Under the guide track of a chair actuator the lead screw lies open. This part closes it from below and carries a loose grease trough.

All heights are from the screw's axis. The plastic nut, 21.4 mm across, travels along the screw. Its webs reach sideways, with ribs under them down to -1.8, and need at least 0.5 mm of air below. The slider's cheeks pass 16.9 mm from the middle on each side, down to -4.5. Both ends plug into sockets 33.2 mm wide whose floor is at -13.6, with lower corners cut off by about 6.5 mm. In each socket a spacer on either side reaches over this part's upper edge, with its underside at -2.4. The sockets' end stops are 476.5 mm apart. The trough inside needs a 1 mm wall and 0.5 mm of air to the nut.

There is no working load, only knocks and the pressure of a hand. It is seen from the side beside an anodised aluminium track. Make 60,000 a year for dry rooms.

Between the nut's lowest point at -10.7 and the socket's floor at -13.6 there are 2.9 mm. The trough takes 1 mm plus 0.5 mm of air. That leaves room for a 1.2 mm wall here, with 0.1 mm of play on each face.

The shape is a shallow channel, 33 mm wide and 11 mm high, with bevelled and rounded lower corners that follow the sockets. Its upper edges stop at -2.5, so the ribs under the webs pass with 0.7 mm of air. The slider's cheeks clear its sides by about 0.4 mm.

I extrude it in 6063-T6 and anodise it, which matches the track beside it and keeps a thin wall straight over nearly half a metre. It is an open section, so the die is simple. The length is 475.7 mm: 0.4 mm at each end absorbs the saw's tolerance. The sockets trap it, so it needs no screws, holes or further machining.

CAD program (CadQuery, mm):

```python
"""Lower rail."""

import cadquery as cq

TRACK_Y = (68.5, 545)  # both ends sit in sockets
TRACK_L = TRACK_Y[1] - TRACK_Y[0]
TRACK_W = 33
TRACK_TOP_Z = 22.5
TRACK_R = 4
TROUGH_Z, TROUGH_BEVEL = (-13.5, -2.5), 6.5
RAIL_WALL = 1.2
RAIL_END_PLAY = 0.4
RAIL_L = TRACK_L - 2 * RAIL_END_PLAY


def track_envelope():
    """Round track and lower rail together."""
    half, bottom = TRACK_W / 2, TROUGH_Z[0]
    return (
        cq.Workplane("XZ")
        .polyline(
            [
                (-half, TRACK_TOP_Z),
                (-half, bottom + TROUGH_BEVEL),
                (-half + TROUGH_BEVEL, bottom),
                (half - TROUGH_BEVEL, bottom),
                (half, bottom + TROUGH_BEVEL),
                (half, TRACK_TOP_Z),
            ]
        )
        .close()
        .extrude(-RAIL_L)
        .edges("|Y")
        .fillet(TRACK_R)
    )


above_trough = cq.Workplane("XY", origin=(0, 0, TROUGH_Z[1])).box(
    2 * TRACK_W, RAIL_L, TRACK_W, centered=(True, False, False)
)

rail = (
    track_envelope()
    .faces("|Y")
    .shell(-RAIL_WALL)
    .cut(above_trough)
    .faces(">Z")
    .edges("|Y")
    .fillet(0.4)
)

result = rail
```
